A piston in a swivel drive is braked by a shock absorber and then halted by a solid face. This part is that face and holds the absorber. Datum: the face that the piston meets, Z outward.

- Piston: a recess in its end, 21 mm wide and 34 deep, takes the absorber's front.
- Absorber: M20 × 1.5, 80 mm from its rear end to its button when pushed right in. The rear end is plain, 17 mm wide for 4 mm, and the full thread starts 5.5 mm from it. It must keep 1 mm of stroke in hand.
- Cover: a 27 mm seal bore from Z 5.4 to 12.8, an M30 × 1.5 thread from 16.8 to 25.3, then a lock nut to 32.8.
- Adjustable from outside by 1.25 mm either way.
- 8 bar inside, coolant outside.
- The piston rests on it with 3,400 N, 600 times an hour.
- 600 a year, two in each drive.

The depth of the absorber's hole decides how this part works. At 47 mm, the room from its floor to the bottom of the piston's recess is 47 + 34 = 81 mm, 1 mm more than the absorber pushed right in. So the steel face meets the piston first.

The face meets the piston 600 times an hour. I turn the stop from 42CrMo4, induction harden its nose and blacken the piece.

The hole is blind, so one O-ring on the 26.92 mm nose keeps the air in. At Z 9.5 it stays inside the cover's bore over the whole adjustment. Its groove leaves the weakest section, 23.6 outside and 20 inside: 3,400 / 123 mm² = 28 MPa.

The M30 thread runs on to the outer end. With a length of 52 mm, 19 stand out of the lock nut, and two flats, 27 across, take a spanner.

The model, in FreeCAD:

```python
"""End stop. Carries the shock absorber; its nose takes the piston before the absorber bottoms."""

import FreeCAD as App
import Part
from FreeCAD import Vector

LEAD_IN = 0.5
DAMPER_THREAD = (20, 1.5, 18.5)  # d, pitch, core
STOP_THREAD = (30, 1.5, 28.5)
GROOVE_W = 2.7  # for a cord of 2
STOP_L, STOP_FLATS, STOP_FLAT_L = 52, 27, 5.5
STOP_NOSE = (26.92, 16)
STOP_SEAL_Z = 9.5
STOP_GROOVE_D = 23.6
STOP_MOUTH = (20.5, 5)
DAMPER_DEPTH = 47
UP = Vector(0, 0, 1)


def turned(profile):
    """A turned piece, from the (diameter, z) corners of its half section."""
    points = [Vector(0, d / 2, z) for d, z in profile]
    section = Part.Face(Part.makePolygon(points + points[:1]))
    return section.revolve(Vector(0, 0, 0), UP, 360)


def groove(outer_d, floor_d, middle, width):
    return turned([(floor_d, middle - width / 2), (outer_d, middle - width / 2), (outer_d, middle + width / 2), (floor_d, middle + width / 2)])


STOP_PROFILE = [(STOP_NOSE[0] - 1, 0), (STOP_NOSE[0], LEAD_IN), STOP_NOSE, (STOP_THREAD[0], STOP_NOSE[1] + 1),
                (STOP_THREAD[0], STOP_L - 1), (STOP_THREAD[0] - 2, STOP_L)]

stop = turned([(0, 0), *STOP_PROFILE, (0, STOP_L)])
stop = stop.cut(groove(STOP_THREAD[0], STOP_GROOVE_D, STOP_SEAL_Z, GROOVE_W))

# Spanner flats
for y in (STOP_FLATS / 2, -STOP_FLATS / 2 - STOP_FLATS):
    corner = Vector(-STOP_FLATS / 2, y, STOP_L - STOP_FLAT_L)
    stop = stop.cut(Part.makeBox(STOP_FLATS, STOP_FLATS, STOP_FLAT_L, corner))

# Damper seat: core hole, thread and mouth
stop = stop.cut(Part.makeCylinder(DAMPER_THREAD[2] / 2, DAMPER_DEPTH))
stop = stop.cut(Part.makeCylinder(DAMPER_THREAD[0] / 2, DAMPER_DEPTH - 3))
stop = stop.cut(Part.makeCylinder(STOP_MOUTH[0] / 2, STOP_MOUTH[1]))

result = stop
Part.show(result)
```
